Eight of these links in each toy, 800,000 a year, hang a leg's hip from a plate; hip and plate pivot are 28 mm apart. The plate's pivot is a fixed pin, 3.5 mm thick, with two 1.9 mm lugs centred 1.8 mm out, their undersides 3.1 mm above the plate. The hip is an eye in the leg, 3.6 mm thick, with a 3.7 mm bore and two opposite 2.2 mm notches, also 1.8 mm out. It runs on the side of the link away from the plate, and its inner face is 2.7 mm above the plate. A fixed post, 7.2 mm across, stands 8.4 mm from the plate pivot, on the side away from the hip. The link swings about 37°. The plate pin's lugs lie on a line 56° beyond the upper end of that swing, and in walking the leg's notches stay at least 46° off the line of the link. Allow 43 N at either joint for a held foot. A child fits it by hand, indoors.

The leg starts 2.7 mm above the plate, so the blade is 2.2 mm thick and has room to run. Round the plate pivot a low ring adds 0.4 mm, which makes that eye 2.6 mm thick under the lugs; between its two 0.3 mm lead-ins the bore bears on 2 mm.

The plate end has a keyhole that matches the fixed pin's lugs. The hip end has a moulded pin of its own, 3.5 mm thick with two lugs, which goes into the leg's notched eye. Both joints go together at an angle outside the working swing and lock by a twist back into it. At 43 N the hip pin sees 43 × 2 / 4.2 = 20 MPa, about half the yield of clear ABS.

The nearby post limits the end. Its surface is 8.4 - 3.6 = 4.8 mm from the pivot, so the end radius of 4.1 mm clears it by 0.7 mm. The flanks swell to 10 mm in the middle and run smoothly into both ends.

It is injection moulded in ABS. Two core pins come up through the blade to form the undersides of the lugs.

The part in build123d (millimetres):

```python
"""Upper rocker.

The origin is on the plate pivot's axis, in the middle of the blade's thickness, 1.4 mm above the plate.
x runs toward the hip, z away from the plate.
"""

import math
from build123d import *

PLAY = 0.2  # running fits, taken off the shaft
LEAD_IN = 0.3
DRAFT, FIT_DRAFT = 1, 0.5  # on walls, and on journals and bores
SLOPE, FIT_SLOPE = math.tan(math.radians(DRAFT)), math.tan(math.radians(FIT_DRAFT))
UPPER_ROCKER_L = 28
LINK_T, EYE_T, LINK_EDGE = 2.2, 3.6, 0.4
KEYHOLE_D, NOTCH_D, NOTCH_BLEND = 3.7, 2.2, 0.8
LUG_D, LUG_H, LUG_OFFSET, LUG_CORE_D = 1.9, 1.6, 1.8, 2
BAYONET_D, BAYONET_ROOT_R = KEYHOLE_D - PLAY, 0.3
UPPER_ROCKER_END_R, UPPER_ROCKER_W, UPPER_RING_D, UPPER_RING_H = 4.1, 10, 7.2, 0.4
ON_BASE = (Align.CENTER, Align.CENTER, Align.MIN)
HANGING = (Align.CENTER, Align.CENTER, Align.MAX)
SIDES = (-1, 1)


def polar(radius, degrees, centre=(0, 0)):
    return centre[0] + radius * math.cos(math.radians(degrees)), centre[1] + radius * math.sin(math.radians(degrees))


def post(d, height, slope=SLOPE):
    """A round boss or core that stands on z = 0 and narrows with the draft."""
    with BuildPart() as cone:
        Cone(d / 2, d / 2 - height * slope, height, align=ON_BASE)
    return cone.part


def journal(d, length):
    """A running pin on z = 0, with the least draft and a lead-in."""
    with BuildPart() as pin:
        add(post(d, length, FIT_SLOPE))
        chamfer(pin.edges().sort_by(Axis.Z)[-1], LEAD_IN)
    return pin.part


def mouth(d):
    """The lead-in of a hole that opens upward at z = 0."""
    with BuildPart() as cone:
        Cone(d / 2 - LEAD_IN, d / 2 + LEAD_IN, 2 * LEAD_IN, align=HANGING)
    return cone.part


def mouths(d, top, bottom):
    """A lead-in at both ends of a hole along z."""
    with BuildPart() as cones:
        with Locations(Location((0, 0, top)), Location((0, 0, bottom), (180, 0, 0))):
            add(mouth(d))
    return cones.part


def keyhole(top, bottom, angle=0):
    """Through an eye: a bore, and two notches for the lugs that blend into it."""
    with BuildPart() as hole:
        with BuildSketch(Plane.XY.offset(bottom)) as outline:
            Circle(KEYHOLE_D / 2)
            with PolarLocations(LUG_OFFSET, 2, angle):
                Circle(NOTCH_D / 2)
            fillet([v for v in outline.vertices() if abs(math.dist((v.X, v.Y), (0, 0)) - KEYHOLE_D / 2) < 1e-4
                    and min(math.dist((v.X, v.Y), polar(side * LUG_OFFSET, angle)) for side in SIDES) < NOTCH_D / 2 + 1e-4], NOTCH_BLEND)
        extrude(amount=top - bottom)
        add(mouths(KEYHOLE_D, top, bottom))
    return hole.part


def bayonet(grip):
    """A fully round pivot pin on z = 0, with a radius at its root and two lugs, along x, above the grip."""
    r, root = BAYONET_D / 2, BAYONET_ROOT_R
    with BuildPart() as pin:
        with BuildSketch(Plane.XZ):
            with Locations((r, 0)):
                Rectangle(root, root, align=(Align.MIN, Align.MIN))
            with Locations((r + root, root)):
                Circle(root, mode=Mode.SUBTRACT)
        revolve(axis=Axis.Z)
        Cylinder(r, grip, align=ON_BASE)
        with Locations((0, 0, grip)):
            add(journal(BAYONET_D, LUG_H))
            with PolarLocations(LUG_OFFSET, 2):
                add(journal(LUG_D, LUG_H))
    return pin.part


def lug_cores(grip, base):
    """The two holes, up through the base, in which the mould forms the undersides of the lugs; they follow the pin's own round."""
    with BuildPart() as cores:
        with Locations((0, 0, -base)), PolarLocations(LUG_OFFSET, 2):
            add(post(LUG_CORE_D + 2 * (base + grip) * FIT_SLOPE, base + grip, FIT_SLOPE))
        Cylinder(BAYONET_D / 2, grip, align=ON_BASE, mode=Mode.SUBTRACT)
        with Locations(Rotation(180, 0, 0)):
            add(post(BAYONET_D, base), mode=Mode.SUBTRACT)
    return cores.part


LINK_GRIP = EYE_T + 2 * PLAY


def slab(outline, thickness, edge=LINK_EDGE):
    """An outline extruded to both sides of z = 0, its rims rounded."""
    with BuildPart() as body:
        extrude(outline, thickness / 2, both=True)
        fillet(body.faces().filter_by(Plane.XY).edges(), edge)
    return body.part


ROCKER_PINS = [(UPPER_ROCKER_L, 0, LINK_T / 2)]

half, bulge = UPPER_ROCKER_L / 2, UPPER_ROCKER_W / 2 - UPPER_ROCKER_END_R
lean = 2 * math.degrees(math.atan(bulge / half))  # the flanks run tangent into both ends
with BuildSketch() as outline:
    with BuildLine():
        near = [polar(UPPER_ROCKER_END_R, side * (90 + lean)) for side in SIDES]
        far = [(UPPER_ROCKER_L - x, y) for x, y in near]
        ThreePointArc(near[0], (-UPPER_ROCKER_END_R, 0), near[1])
        ThreePointArc(far[0], (UPPER_ROCKER_L + UPPER_ROCKER_END_R, 0), far[1])
        for side, a, b in zip(SIDES, near, far):
            ThreePointArc(a, (half, side * UPPER_ROCKER_W / 2), b)
    make_face()
with BuildPart() as rocker:
    add(slab(outline.sketch, LINK_T))
    with Locations((0, 0, LINK_T / 2)):
        add(post(UPPER_RING_D, UPPER_RING_H))
    add(keyhole(LINK_T / 2 + UPPER_RING_H, -LINK_T / 2), mode=Mode.SUBTRACT)
    with Locations(*ROCKER_PINS):
        add(bayonet(LINK_GRIP))
        add(lug_cores(LINK_GRIP, LINK_T), mode=Mode.SUBTRACT)

result = rocker.part
```
